Oil at up to 20 MPa goes from a tee on a forklift mast to a hose near its foot, about 4.4 litres a minute when lifting a full load. From the pipe's end in the tee, which takes 12 mm pipe pointing outward, the hose joint is 141 mm outward, 216 forward and 757 down, facing down, and a clip holds the pipe on that same upright line 637 down. It must pass outside a Ø55 cylinder standing 106 outward and 163 forward, and leave a screw with an 18 mm head free to be drawn straight up at 138 outward and 33 forward; 150 are made a year.

Both ends move with the mast, so rigid pipe will do. Steel tube, 12 × 2.5 mm, leaves a 7 mm bore. The oil runs at about 1.9 m/s, and 20 MPa stresses so thick a wall most at the bore, by only 20 × (6² + 3.5²)/(6² − 3.5²) = 41 MPa.

A square corner would lie right over the screw. I cut the corner with two 45° bends, so the pipe's side passes 18 mm from the screw's axis, twice the head's radius. A 90° bend then turns it down to the hose.

All bends have a radius of 48 mm, four diameters, so one bending tool makes them. At least 50 mm stays straight between them for clamping. The cut length is about 1050 mm. The tightest place is beside the cylinder, with 1.5 mm, so each pipe is checked on a gauge after bending.

The model, in CadQuery:

```python
"""Right pipe.

x runs outward, y forward, z up; the pipe's end in the tee lies at (257, 1552, 1057).
"""

import cadquery as cq

PIPE_D = 12
PIPE_X = 398
PIPE_Y = 1552
PIPE_Z = 1057
PIPE_DOWN_Y = 1768
PIPE_END_Z = 300
PIPE_R = 48
PIPE_CORNER = 70  # cut short, to leave the screw below free to be drawn up
PIPE_WALL = 2.5
TEE_X = 245


def pipe_path(side):
    return [(TEE_X + side * 12, PIPE_Y, PIPE_Z), (side * (PIPE_X - PIPE_CORNER), PIPE_Y, PIPE_Z), (side * PIPE_X, PIPE_Y + PIPE_CORNER, PIPE_Z),
            (side * PIPE_X, PIPE_DOWN_Y, PIPE_Z), (side * PIPE_X, PIPE_DOWN_Y, PIPE_END_Z)]


side = 1

path = cq.Wire.makePolygon([cq.Vector(*p) for p in pipe_path(side)]).fillet(PIPE_R)

pipe = (
    cq.Workplane("YZ", origin=pipe_path(side)[0])
    .circle(PIPE_D / 2)
    .circle(PIPE_D / 2 - PIPE_WALL)
    .sweep(path)
)

result = pipe
```
